The rear bearing of a servo motor sits in an aluminium shield. This part goes between the two, so that the bearing's fit doesn't change with heat.

- Datum: shaft axis and the floor of the shield's seat, which is 24 mm deep.
- Shield: cast aluminium, boss 88 across outside; its seat is bored to suit this part.
- Bearing: steel outer ring 72 x 19, from 3 to 22 mm above the floor. It must slide along the axis as the motor warms, pushed by a 150 N spring.
- Spring: wave washer 71.5 across, on the floor, inside this part.
- Load: 460 N radial.
- Temperature: from cold to 130 C, never loose in the shield.
- 3,000 a year.

Steel grows like the bearing ring, so a liner in S355 about halves what heat does to the sliding fit. It doesn't keep the fit quite the same, because the shield squeezes the liner when cold and lets go as it warms. It is turned from seamless tube.

The bore is 72.02: loose enough for the spring to move the ring, close enough to hold it true. It is skimmed after the liner is in the shield, because shrinking closes it a little.

With a 2 mm wall the outside is 76.09, in a seat of 76. Aluminium outgrows steel by about 76 x 9.5 x 10⁻⁶ = 0.0007 mm per degree, so from 20 to 130 C the grip falls by 0.08, and 0.01 is left. That makes 0.09 the least grip allowed: the outside may come out up to 0.02 over 76.09 and the seat up to 0.03 under 76, never the other way. The boss keeps 6 mm of wall round it.

The liner is about as stiff as the boss, so it springs open by half of that 0.08. The ring's play grows from 0.02 to about 0.06 at 130 C; in bare aluminium it would be nearly 0.10. The ring still slides, but the fit does change with heat. A ring at its least, 0.013 under 72, then has 0.07 of play, where an H8 housing gives 0.06 at its loosest.

To change less, the liner must be stiffer than the boss. With a 5 mm wall and 0.10 of grip, in a seat of 82 and a boss of 94, it would spring open by about a quarter of 0.086, and the play would end at about 0.04. No liner shrunk into aluminium holds the fit quite the same.

At 23.5 long, the liner stands on the floor, stays 0.5 below the boss's end and covers the whole bearing. Chamfers of 0.6 lead in both liner and bearing.

The model, in CadQuery:

```python
"""Rear steel liner."""

import cadquery as cq

LEAD_IN = 0.6
REAR_BEARING = (30, 72, 19, 12, 8)  # 6306, floating
REAR_SEAT = -8
STEEL_WALL, STEEL_FIT, STEEL_SUNK, RING_SLIDE = 2, 0.09, 0.5, 0.02  # a steel liner is shrunk into each seat, and stays tight to 130 C; the rear ring slides in it
REAR_BOSS_END = 16
REAR_STEEL = (REAR_BEARING[1] + 2 * STEEL_WALL + STEEL_FIT, REAR_BEARING[1] + RING_SLIDE, REAR_BOSS_END - REAR_SEAT - STEEL_SUNK)


def steel_liner(outside, bore, length):
    return (
        cq.Workplane("XY")
        .circle(outside / 2)
        .circle(bore / 2)
        .extrude(length)
        .edges("%CIRCLE")
        .chamfer(LEAD_IN)
    )


result = steel_liner(*REAR_STEEL)
```
